- Turns a breaker pole on and off; a bar across the front joins it to the next pole's.
- Datum: the turning axis, with the lever's centre line at 0°.
- Turns on a fixed post 4.6 mm in diameter, between faces 10.2 mm apart, in a front slot reaching 8 mm either side of the axis.
- Swings 85°, and 6° further at OFF. Fixed stops lie opposite the lever, at radii 8.2 to 10 mm, and meet faces 1.2 mm either side of the centre line.
- A 1.4 mm wire link enters one side at radius 5.6 mm, 77° from the lever, with up to 30 N.
- The bar's socket is 3.4 x 10.1 mm, from radius 9.3 to 15.7 mm; a 1.5 mm spring pin crosses it at 14 mm. The bar brings up to 15 N.
- On the other side, a return spring's tang reaches 2.6 mm in at radius 5.1 mm, and a fixed post 1 mm in at the same radius.
- Touched by hand; flame-retardant. 400,000 a year.

Users touch this piece and it carries the link, so it is glass-filled, flame-retardant PA6, moulded along its bore.

A drum of 7.7 mm radius and 9.8 mm width fills the front slot with 0.3 mm to spare. The bore is 4.7 mm. The lever is 4.8 mm thick and steps down to a 3.2 mm blade for the bar's socket. At that step the bar's 15 N acts 4.7 mm away: 70 N mm over 16.7 mm³ is about 4 MPa.

A lug 2.4 mm wide opposite the lever meets both stops.

The drum would be a thick lump, so a curved groove 2.2 mm wide and 3 mm deep cores each side. It leaves solid plastic round the link's hole. On the spring side the groove also takes the tang. There its first 1.3 mm runs full circle, so that it passes the fixed post. Three shallow grooves mark the drum for grip.

CAD program (FreeCAD, mm):

```python
"""Handle."""

import math

import FreeCAD as App
import Part
from FreeCAD import Vector

DRAFT = 0.5
HUB_D = 4.6
CRANK = 5.6
CRANK_ANGLE = 77
LINK_D = 1.4
PARK_Z = 3.9
DRUM = 7.7
HANDLE_W = 9.8
LEVER_T = 4.8
BLADE_T = 3.2
BAR_FROM = 9.3
BAR_AT = 14
BAR_PIN = 1.5
LUG = 2.3
CORING_R = 5.1
CORING_W = 2.2


def turned(point, angle):
    return App.Rotation(Vector(0, 0, 1), angle).multVec(Vector(*point))


def box(x0, y0, x1, y1, z, inset):
    x0, y0, x1, y1 = x0 + inset, y0 + inset, x1 - inset, y1 - inset
    return Part.makePolygon([Vector(x0, y0, z), Vector(x1, y0, z), Vector(x1, y1, z), Vector(x0, y1, z), Vector(x0, y0, z)])


def blade(z, inset):
    r = BLADE_T / 2 - inset
    a, b = Vector(0, -r, z), Vector(BAR_AT, -r, z)
    c, d = Vector(BAR_AT, r, z), Vector(0, r, z)
    return Part.Wire([
        Part.LineSegment(a, b).toShape(),
        Part.Arc(b, Vector(BAR_AT + r, 0, z), c).toShape(),
        Part.LineSegment(c, d).toShape(),
        Part.LineSegment(d, a).toShape(),
    ])


def hole(centre, d):
    return Part.makeCylinder(d / 2, HANDLE_W, Vector(centre[0], centre[1], -HANDLE_W / 2))


def pocket(face, z0, z1):
    return face.translated(Vector(0, 0, z0)).extrude(Vector(0, 0, z1 - z0))


half, crank = HANDLE_W / 2, turned((CRANK, 0), CRANK_ANGLE)
inset = half * math.tan(math.radians(DRAFT))

# profile, narrowing from the middle plane toward each side
upper = [
    Part.makeCone(DRUM, DRUM - inset, half),
    Part.makeLoft([box(0, -LEVER_T / 2, BAR_FROM, LEVER_T / 2, z, i) for z, i in ((0, 0), (half, inset))], True, True),
    Part.makeLoft([box(-DRUM - LUG, -1.2, 0, 1.2, z, i) for z, i in ((0, 0), (half, inset))], True, True),
    Part.makeLoft([blade(0, 0), blade(half, inset)], True, True),
]
upper = upper[0].multiFuse(upper[1:]).removeSplitter()
lower = upper.mirror(Vector(0, 0, 0), Vector(0, 0, 1))
part = upper.fuse(lower).removeSplitter()

# coring
start, end = CRANK_ANGLE + 36, CRANK_ANGLE + 36 + 276
middle = (start + end) / 2
r_in, r_out = CORING_R - CORING_W / 2, CORING_R + CORING_W / 2
coring = Part.Face(Part.Wire([
    Part.Arc(turned((r_out, 0), start), turned((r_out, 0), middle), turned((r_out, 0), end)).toShape(),
    Part.Arc(turned((r_out, 0), end), turned((CORING_R, CORING_W / 2), end), turned((r_in, 0), end)).toShape(),
    Part.Arc(turned((r_in, 0), end), turned((r_in, 0), middle), turned((r_in, 0), start)).toShape(),
    Part.Arc(turned((r_in, 0), start), turned((CORING_R, -CORING_W / 2), start), turned((r_out, 0), start)).toShape(),
]))
ring_z = PARK_Z - 0.3
ring = Part.makeCylinder(r_out, half - ring_z, Vector(0, 0, ring_z)).cut(
    Part.makeCylinder(r_in, half - ring_z, Vector(0, 0, ring_z))
)
part = part.cut(ring)  # passes the spring's parking post
part = part.cut(pocket(coring, ring_z, half - 3))
part = part.cut(pocket(coring, -half, 3 - half))

holes = [hole((0, 0), HUB_D + 0.1)]
for angle in (26, 36, 46):  # grip grooves
    holes.append(hole(turned((DRUM + 0.25, 0), angle), 2 * 0.55))
holes += [hole(crank, LINK_D + 0.1), hole((BAR_AT, 0), BAR_PIN)]
for tool in holes:
    part = part.cut(tool)

result = part
Part.show(result)
```
